A drone carries its payload and battery tray on two 12 mm bars. Four of these parts hold the bars under the frame, 400 a year.

Datum: the bar's axis. The frame's underside lies 56 mm above it, and is a 3 mm plate through which two M3 screws come down, 14 mm apart across the bar. Round the bar sits a bought silicone ring, which snaps into a 17 mm hole in a 4 mm wall and grips the bar.

Together the four parts carry 7 kg of payload and 3.1 kg of tray and packs. At touchdown that load rises to 7.4 g. Each part should resist sideways swaying, weigh little, and leave the ring replaceable.

The touchdown load is 10.1 kg x 9.81 x 7.4 = 733 N, or 183 N for each part if they share it evenly. Beside the ring's hole a 24 mm eye of 4 mm thickness leaves 28 mm², so the pull there is only 6.5 MPa. Stiffness and fastening shape the part more than strength.

I make it a flat post, 4 mm thick as the ring asks, which widens from the 24 mm eye to a 28 mm foot across the bar. That width resists sideways sway. Two upright slots and an oval take material from the middle and leave the edges.

The foot is 8 mm thick and 13 mm high, to hold two M3 threads 8 mm deep. Shallow recesses on both faces save a little more. All of it can be milled from 6061 plate, and the ring pushes out of its plain hole when it wears.

The part in CadQuery (millimetres):

```python
"""Hanger. The bar's axis is z, and y points up to the frame."""

import cadquery as cq

RAIL_DROP = 56
HANGER_W, HANGER_EYE_D, HANGER_BORE, HANGER_T, HANGER_FOOT_T, HANGER_FOOT_H, HANGER_PITCH, HANGER_TAP = 28, 24, 17, 4, 8, 13, 14, 8
HANGER_SLOT_X, HANGER_SLOT_W, HANGER_SLOT_START, HANGER_WEB, HANGER_OVAL_AT, HANGER_OVAL = 5.5, 7, 22, 2, 16, (15, 7)
HANGER_RECESS, HANGER_RECESS_DEPTH = (22, 7), 1
drop = RAIL_DROP

knee = drop - HANGER_FOOT_H
slot = knee - HANGER_WEB - HANGER_SLOT_START
hanger = (
    cq.Workplane("XY")
    .moveTo(HANGER_EYE_D / 2, 0)
    .lineTo(HANGER_W / 2, knee)
    .lineTo(HANGER_W / 2, drop)
    .lineTo(-HANGER_W / 2, drop)
    .lineTo(-HANGER_W / 2, knee)
    .lineTo(-HANGER_EYE_D / 2, 0)
    .threePointArc((0, -HANGER_EYE_D / 2), (HANGER_EYE_D / 2, 0))
    .close()
    .pushPoints([(0, 0)])
    .circle(HANGER_BORE / 2)
    .pushPoints([(s * HANGER_SLOT_X, HANGER_SLOT_START + slot / 2) for s in (1, -1)])
    .slot2D(slot, HANGER_SLOT_W, 90)
    .pushPoints([(0, HANGER_OVAL_AT)])
    .slot2D(*HANGER_OVAL)
    .extrude(HANGER_T / 2, both=True)
)
foot = cq.Workplane("XY", origin=(0, knee + HANGER_FOOT_H / 2, 0)).box(HANGER_W, HANGER_FOOT_H, HANGER_FOOT_T)
hanger = hanger.union(foot)
for s in (1, -1):
    recess = (
        cq.Workplane("XY", origin=(0, knee + HANGER_FOOT_H / 2, s * HANGER_FOOT_T / 2))
        .slot2D(*HANGER_RECESS)
        .extrude(-s * HANGER_RECESS_DEPTH)
    )
    hanger = hanger.cut(recess)
for diameter, depth in ((3, HANGER_TAP), (2.5, HANGER_TAP + 1.5)):
    holes = (
        cq.Workplane("XZ", origin=(0, drop, 0))
        .pushPoints([(s * HANGER_PITCH / 2, 0) for s in (1, -1)])
        .circle(diameter / 2)
        .extrude(depth)
    )
    hanger = hanger.cut(holes)

result = hanger
```
